A toothed rubber track runs on a pool robot's drive wheel. A removable ring on the wheel's outer face must stop the track from walking off, and come away when the track is changed.

Datum: the wheel's outer face and axis; depths run into the wheel.

- Rim: 57.1 mm outside radius. Its bore has a bead of 51.3 mm radius at depths 1.0 to 1.8 mm, then a groove of 51.9 mm radius to depth 3.2 mm. Beyond it the bore tapers back to 51.3 mm at depth 6.5 mm.
- Track teeth: 2.6 mm high, standing inside the rim's outside radius; their outer ends lie 0.8 mm deep.
- Track band: its inner face lies at 57.1 mm radius, and it runs on 11 mm outside the wheel's face.
- Spokes start 8.6 mm deep. A cover lies 5 mm outside the face.
- Side thrust from the track: 38 N.
- Fitted by hand; removed with a small screwdriver, unbroken.
- Wet, gritty, chlorinated.
- 120,000 a year.

The ring rubs on track teeth and must snap on more than once, so it is injection moulded in acetal.

A 3 mm thick flange reaches a radius of 56.9 mm and covers the ends of the teeth. A lip, 6 mm deep, enters the rim with 0.1 mm to spare at the bead and centres the ring.

A solid lip with barbs would be too stiff to pass the bead. Eight arms, each 13 mm long and about 2 mm thick, are therefore slit out of it. Their barbs catch behind the bead by 0.5 mm. The whole barb must pass, so even its end nearest the arm's root, 8.75 mm from it, moves that far. This strains an arm by 1.5 × 2 × 0.5 / 8.75² = 2.0%, within the 3% or so that acetal bears repeatedly. In use the track presses on one side of the ring, so the barbs share the 38 N unevenly. Even if one barb carried it all, on 4.25 × 0.5 = 2.1 mm², it would bear 18 MPa, well under acetal's strength of about 60 MPa.

Windows through the flange let a blade pry the arms inward. In the mould, steel reaches through the same windows to form the barbs' holding faces, so no slides are needed.

CAD program (build123d, mm):

```python
"""Drive flange. z = 0 is the wheel's outer face and z runs outward, so depths into the wheel are negative."""

import math
from build123d import *

ADD = Mode.ADD
CUT = Mode.SUBTRACT
DRAFT = 1
SHUT_OFF = 4
ROOT_R = 0.6
TOOTH_PITCH = 10.57
DRIVE_GROOVES = 35
REAR_GROOVES = 18
TRACK_T = 3.5
DRIVE_R, REAR_R = (n * TOOTH_PITCH / math.tau - TRACK_T / 2 for n in (DRIVE_GROOVES, REAR_GROOVES))
FLANGE_T = 3
LIP_IN, LIP_H, LIP_LAND = 5.9, 6, 2.8  # the flange's lip: how far inside the wheel's radius, how deep, and where its lead-in ends
DRIVE_ARMS = 8
ARM_L = 13
ARM_SLIT = 1.5
ARM_WINDOW = 1.2
BARB_L, BARB_H, BARB_Z = 5, 0.6, -1.95


def oblong(x, y, r=0, grow=0):
    with BuildSketch() as outline:
        with Locations(((x[0] + x[1]) / 2, (y[0] + y[1]) / 2)):
            size = abs(x[1] - x[0]) + 2 * grow, abs(y[1] - y[0]) + 2 * grow
            RectangleRounded(*size, r + grow) if r and r + grow > 0 else Rectangle(*size)
    return outline.sketch


def shape(points, r=0):
    area = sum(a[0] * b[1] - a[1] * b[0] for a, b in zip(points, [*points[1:], points[0]]))
    with BuildSketch() as outline:
        Polygon(*(points if area > 0 else points[::-1]), align=None)
        if r:
            fillet(outline.vertices(), r)
    return outline.sketch


def pad(outlines, z0, z1, mode=ADD, draft=DRAFT, on=Plane.XY):
    """Extrudes outlines from z0 to z1; the draft narrows them toward z1."""
    faces = [face for outline in (outlines if isinstance(outlines, list) else [outlines]) for face in outline.faces()]
    faces = [on.offset(z0) * (face if face.normal_at().Z * (z1 - z0) > 0 else -face) for face in faces]
    return extrude(faces, amount=abs(z1 - z0), taper=draft, mode=mode)


def turned(profile, mode=ADD, at=(0, 0)):
    """Revolves a profile of (radius, height) about an upright axis."""
    return revolve(Pos(*at) * (Plane.XZ * shape(profile)), Axis((*at, 0), (0, 0, 1)), mode=mode)


def edges_at(piece, z):
    return piece.edges().filter_by(Plane.XY).filter_by_position(Axis.Z, z - 0.01, z + 0.01)


def wide(half):
    return -half, half


def arm_windows(r, arms):
    """The slots through a flange that free its snap arms, down to the faces of their barbs."""
    lip = r - LIP_IN
    half = math.degrees((ARM_L + ARM_SLIT) / 2 / lip)
    with BuildSketch() as outline:
        with PolarLocations(0, arms, 180 / arms):
            SlotArc(Edge.make_circle(lip + ARM_WINDOW / 2 - 0.1, start_angle=-half, end_angle=half), ARM_WINDOW)
    with BuildPart() as windows:
        pad(outline.sketch, BARB_Z, FLANGE_T + 1, draft=-SHUT_OFF)
    return windows.part


r = DRIVE_R
arms = DRIVE_ARMS

lip = r - LIP_IN
tips = [Rot(0, 0, 360 * (k + 0.5) / arms + math.degrees(ARM_L / 2 / lip)) for k in range(arms)]
barb = Plane.XZ * shape([(lip - 0.3, 0.1 - LIP_H), (lip + BARB_H, -LIP_LAND), (lip + BARB_H, -1), (lip - 0.3, -1)]).face()
with BuildPart() as flange:
    turned([(r - 0.2, 0), (r - 0.3, FLANGE_T), (r - 8, FLANGE_T), (r - 7.85, -LIP_H), (lip - 0.2, -LIP_H), (lip, -LIP_LAND), (lip, 0)])
    fillet(edges_at(flange, 0).sort_by(SortBy.RADIUS)[0], ROOT_R)
    revolve([tip * barb for tip in tips], -Axis.Z, math.degrees(BARB_L / lip))
    add(arm_windows(r, arms), mode=CUT)
    pad([tip * oblong((lip - 3, lip + BARB_H + 0.3), wide(ARM_SLIT / 2)) for tip in tips], -LIP_H, FLANGE_T, CUT)

result = flange.part
```
